Two equal plates carry the jaws of an air gripper on the nose of its cylinder. Datum is the line of the fixing screws on the centre line; x runs toward the jaws.

- Body: nose 36 mm wide, shoulder at x = −6. Two M4 countersunk screws at x = 0, 16 mm apart.
- Spacer post: 6.9 mm spigot, 0.6 mm long, at x = 37, with an M4 countersunk screw.
- Jaw shafts: at x = 48, 13 mm apart, with D-shaped spigots 5.9 mm in diameter and 2 mm long including a 0.3 mm chamfer, flat toward the body and 2.5 mm from the shaft's axis, clamped by M4 button screws from outside. They mustn't turn.
- The jaws become wider than the gap between the plates from x = 59.

When gripping, each shaft pulls outward on a plate with up to 270 N, and the two together pull forward with 110 N. The outside is handled; dust and release spray. 10,000 a year.

A flat piece with many holes, 10,000 a year: stamping. The die pierces the shaft and post seats in one stroke, so the pivots stand at the same distance in both plates. The strip is DC01, 2.28 mm thick, nickel plated.

That thickness is more than the 2 mm spigots, so the button screws clamp the plate itself. The spigot bears with 270 N / (5.9 × 1.7 mm²) = 27 MPa, which soft steel stands. The D-shaped seats keep the shafts from turning.

The countersunk heads are slightly taller than the plate, so the fixing holes are 6 mm wide under their 9 mm sinks and let the cones through. The post's hole is 7 mm, with enough straight wall for the spigot.

The plate is 36 mm wide like the nose, starts 0.3 mm from the shoulder and ends 4.2 mm short of the wide part of the jaws. The front corners have an 8 mm radius, and the outer edge is rounded 0.7 mm for handling. There are also four open 4 mm holes.

The model, in build123d:

```python
"""Side plate.

The x values below run from the cylinder's rear face, 69 mm behind the line of the fixing screws.
The model's origin is the middle of the plate's rear edge, 5.7 mm behind that line; the inner face is at z = 0, the sinks are on top.
"""

from build123d import *

LEAD_IN = 0.3
BODY_W = 36
FIX_X, FIX_Y = 69, 8
PLATE_T = 2.28  # 13 gauge strip
PLATE_REAR_X, PLATE_FRONT_X = 63.3, 123.8
PLATE_FRONT_R, PLATE_REAR_R, PLATE_EDGE_R = 8, 2, 0.7
OPEN_XS, OPEN_Y, OPEN_D = (80, 94), 14, 4
SINK_HOLE_D, SINK_D = 6, 9
POST_X = 106
POST_SPIGOT_D = 7
PIVOT_X, PIVOT_Y = 117, 6.5
SPIGOT_D = 6
SPIGOT_FLAT = 0.45
FIX_HOLES = [(FIX_X, FIX_Y), (FIX_X, -FIX_Y)]
POST_HOLES = [(POST_X, 0)]
OPEN_HOLES = [(x, side * OPEN_Y) for side in (1, -1) for x in OPEN_XS[::side]]
PIVOTS = [(PIVOT_X, PIVOT_Y), (PIVOT_X, -PIVOT_Y)]


def on_plate(points):
    """Places on the gripper, measured from a plate's rear edge."""
    return [(x - PLATE_REAR_X, y) for x, y in points]


def spigot_outline(play=0):
    """A round with one flat, toward -x."""
    r = (SPIGOT_D - play) / 2
    with BuildSketch() as outline:
        Circle(r)
        split(bisect_by=Plane.YZ.offset(SPIGOT_FLAT - r))
    return outline.sketch


shaft_seat = spigot_outline()
with BuildPart() as plate:
    with BuildSketch() as outline:
        Rectangle(PLATE_FRONT_X - PLATE_REAR_X, BODY_W, align=(Align.MIN, Align.CENTER))
        fillet(outline.vertices().group_by(Axis.X)[-1], PLATE_FRONT_R)
        fillet(outline.vertices().group_by(Axis.X)[0], PLATE_REAR_R)
    extrude(amount=PLATE_T)
    fillet(plate.edges().group_by(Axis.Z)[-1], PLATE_EDGE_R)
    with Locations(Plane.XY.offset(PLATE_T)):
        for places, d in ((FIX_HOLES, SINK_HOLE_D), (POST_HOLES, POST_SPIGOT_D)):
            with Locations(*on_plate(places)):
                CounterSinkHole(d / 2, SINK_D / 2, counter_sink_angle=90)
        with Locations(*on_plate(OPEN_HOLES)):
            CounterSinkHole(OPEN_D / 2, OPEN_D / 2 + LEAD_IN, counter_sink_angle=90)
    with BuildSketch():
        with Locations(*on_plate(PIVOTS)):
            add(shaft_seat)
    extrude(amount=PLATE_T, mode=Mode.SUBTRACT)

result = plate.part
```
